The wrist of a robot arm is driven by a 50 W motor that lies across the forearm, through a belt along one side. The part wanted here mounts the motor and sets the belt's tension. The forearm has a milled recess, 46 mm along the belt and 64 mm across it, centred on the motor's axis. In its floor are four M3 threads, 8 mm to each side of the axis along the belt and 27 mm across. The motor's flange, 40 mm square with a 30 mm pilot and four M3 clearance holes on a 46 mm circle, comes up from below to the level of that floor. The motor weighs 0.48 kg and its belt transmits up to 26 N. It must shift 2 mm each way along the belt; 400 a year are needed.

The recess decides the outline. The plate has to slide 4 mm in all within 46 mm, so it is 41 mm wide, which leaves 0.5 mm at each end of the travel. Across the belt nothing moves, and 62 mm fills the 64 mm.

It is a flat piece of 3 mm S235, laser-cut, tapped in a jig and blackened. The motor is screwed to its underside, and 3 mm gives those M3 screws six turns of thread. The load is small and the plate rests on the forearm both above and below the motor, so it needs no more thickness.

Four slots, 3.4 × 7.4 mm, lie over the forearm's threads and run along the belt. They stand clear of the 40 mm flange, so the motor is tensioned from the open side by loosening four screws. A 30.3 mm hole takes the pilot.

The part in build123d (millimetres):

```python
"""J5 plate."""

import math
from collections import namedtuple
from build123d import *

FOREARM = 290
LEAD = 0.5  # lead-in chamfers
PITCH = {2: 0.4, 2.5: 0.45, 3: 0.5, 4: 0.7, 5: 0.8, 6: 1, 8: 1, 10: 1, 12: 1, 20: 1.5}
CLEAR = {2.5: 2.9, 3: 3.4, 4: 4.5, 5: 5.5, 6: 6.6, 8: 9}
Motor = namedtuple("Motor", "watts side stator brake_d brake encoder_d encoder flange pilot_d pilot pcd screw shaft_d shaft grams")
MOTOR_150 = Motor(150, 40, 48, 38, 19, 34, 17, 5, 30, 2.5, 46, 3, 8, 16, 720)
MOTOR_50 = MOTOR_150._replace(watts=50, stator=30, shaft=18, grams=480)
Belt = namedtuple("Belt", "big small teeth width")
J5_BELT = Belt(26, 30, 88, 6)
BELT_PITCH = 3
SLOT_TRAVEL = 4  # of the motor plates, to tension the belts
SIDES = {"+X": (1, 0, 0), "-X": (-1, 0, 0), "+Y": (0, 1, 0), "-Y": (0, -1, 0), "+Z": (0, 0, 1), "-Z": (0, 0, -1)}


def point(axis, at, level):
    """The point at `level` on an axis; `at` holds its other two coordinates, in order."""
    return Vector({"X": (level, *at), "Y": (at[0], level, at[1]), "Z": (*at, level)}[axis[-1]])


def on(side, at, level):
    """A place whose z looks to `side`."""
    return Plane(point(side, at, level), x_dir=point(side, (1, 0), 0), z_dir=SIDES[side]).location


def sign(side):
    return 1 if side[0] == "+" else -1


def arc(centre, r, *angles):
    return [(centre[0] + r * math.cos(math.radians(a)), centre[1] + r * math.sin(math.radians(a))) for a in angles]


def ring(pcd, count, centre=(0, 0), start=0):
    return arc(centre, pcd / 2, *(start + 360 * k / count for k in range(count)))


def grid(size, centre=(0, 0)):
    return [(centre[0] + i * size[0] / 2, centre[1] + j * size[1] / 2) for i, j in ((1, 1), (-1, 1), (-1, -1), (1, -1))]


def rounded(points, r=0):
    """A flat outline through the corners, rounded by r."""
    face = Face(Wire.make_polygon([(*p, 0) for p in points]))
    return face.fillet_2d(r, face.vertices()) if r else face


def pad(size, centre=(0, 0), r=0):
    return rounded(grid(size, centre), r)


def disc(d, centre=(0, 0)):
    return Face(Wire.make_circle(d / 2, Plane((*centre, 0))))


def laid(face, axis, level):
    """A flat outline, stood square to an axis at `level`."""
    return {"X": Plane.YZ.offset(level), "Y": Plane.XZ.offset(-level), "Z": Plane.XY.offset(level)}[axis[-1]].location * face


def prism(face, axis, a, b):
    return Solid.extrude(laid(face, axis, a), point(axis, (0, 0), b - a))


def turned(profile):
    """The solid of a (radius, z) outline about z."""
    return Solid.revolve(Plane.XZ.location * rounded(profile), 360, Axis.Z)


Flat = namedtuple("Flat", "name side top floor outline", defaults=[None])
Seat = namedtuple("Seat", "name side top floor d at fit mouth island", defaults=[(0, 0), False, None, 0])
Holes = namedtuple("Holes", "name side top kind d depth spots through jig", defaults=[False, False])


def tap_drill_depth(holes):
    return holes.depth + (0.5 if holes.through else 3 * PITCH[holes.d])


def cutters(feature):
    """The solids that a machined feature takes away."""
    f, axis, s = feature, feature.side[1], sign(feature.side)
    if isinstance(f, Flat):
        return [prism(f.outline or pad((800, 800)), axis, f.floor, f.top + s)]
    if isinstance(f, Seat):
        r, deep = f.d / 2, abs(f.top - f.floor) + 1
        lead = [(r, abs(f.mouth - f.floor) - LEAD), (r + LEAD, abs(f.mouth - f.floor)), (r + LEAD, deep)] if f.mouth is not None else [(r, deep)]
        return [on(f.side, f.at, f.floor) * turned([(f.island / 2, 0), (r, 0), *lead, (f.island / 2, deep)])]
    r, tip = f.d / 2, math.tan(math.radians(20))
    if f.kind == "tap":
        core, deep = (f.d - PITCH[f.d]) / 2, tap_drill_depth(f)
        end = [(r, -deep), (0, -deep)] if f.through else [(r, -f.depth), (core, -f.depth), (core, -deep), (0, -deep - core * tip)]
    elif f.kind == "countersink":
        end = [(r, 0), (0, -r)]
    else:
        end = [(r, -f.depth), (0, -f.depth - (0 if f.through or f.kind in ("counterbore", "gap") else r * tip))]
    tool = turned([(0, 0.2), (r, 0.2), *end])
    return [on(f.side, at, f.top) * tool for at in f.spots]


def machine(features):
    """Cuts the features into the part that is being built."""
    for stage in (Flat, Seat, Holes):
        if tools := [tool for f in features if isinstance(f, stage) for tool in cutters(f)]:
            add(tools, mode=Mode.SUBTRACT, clean=False)


def pitch_r(teeth):
    return teeth * BELT_PITCH / (2 * math.pi)


def centres(belt):
    """The distance between a belt's two pulleys."""
    r1, r2, c = pitch_r(belt.big), pitch_r(belt.small), belt.teeth * BELT_PITCH / 3
    for _ in range(20):
        a = math.asin((r1 - r2) / c)
        c = (belt.teeth * BELT_PITCH - r1 * (math.pi + 2 * a) - r2 * (math.pi - 2 * a)) / (2 * math.cos(a))
    return c


J5_MOTOR = (FOREARM - centres(J5_BELT), 0)
J5_PLATE_SCREWS = grid((16, 54), J5_MOTOR)


def slot(at, width, turn=0):
    return Pos(*at) * Rot(0, 0, turn) * pad((width + SLOT_TRAVEL, width), r=width / 2 - 0.01)


def from_motor(spots, motor):
    return [(u - motor[0], v - motor[1]) for u, v in spots]


def motor_plate_outline(outline, motor, spots, m, turn):
    """A plate round a motor's pilot, with a slot at each of its screws."""
    return (outline - disc(motor.pilot_d + 0.3) - [slot(at, CLEAR[m], turn) for at in spots]).faces()[0]


def motor_plate_cuts(motor, thickness):
    return [Holes("motor", "+Z", thickness, "tap", motor.screw, thickness, ring(motor.pcd, 4, start=45), True, True)]


def j5_plate_outline():
    return motor_plate_outline(pad((41, 62), r=6), MOTOR_50, from_motor(J5_PLATE_SCREWS, J5_MOTOR), 3, 0)


def j5_plate_cuts():
    return motor_plate_cuts(MOTOR_50, 3)


face = j5_plate_outline()
thickness = 3
features = j5_plate_cuts()

with BuildPart() as sheet:
    extrude(face, amount=thickness, dir=(0, 0, 1))
    machine(features)

result = sheet.part
```
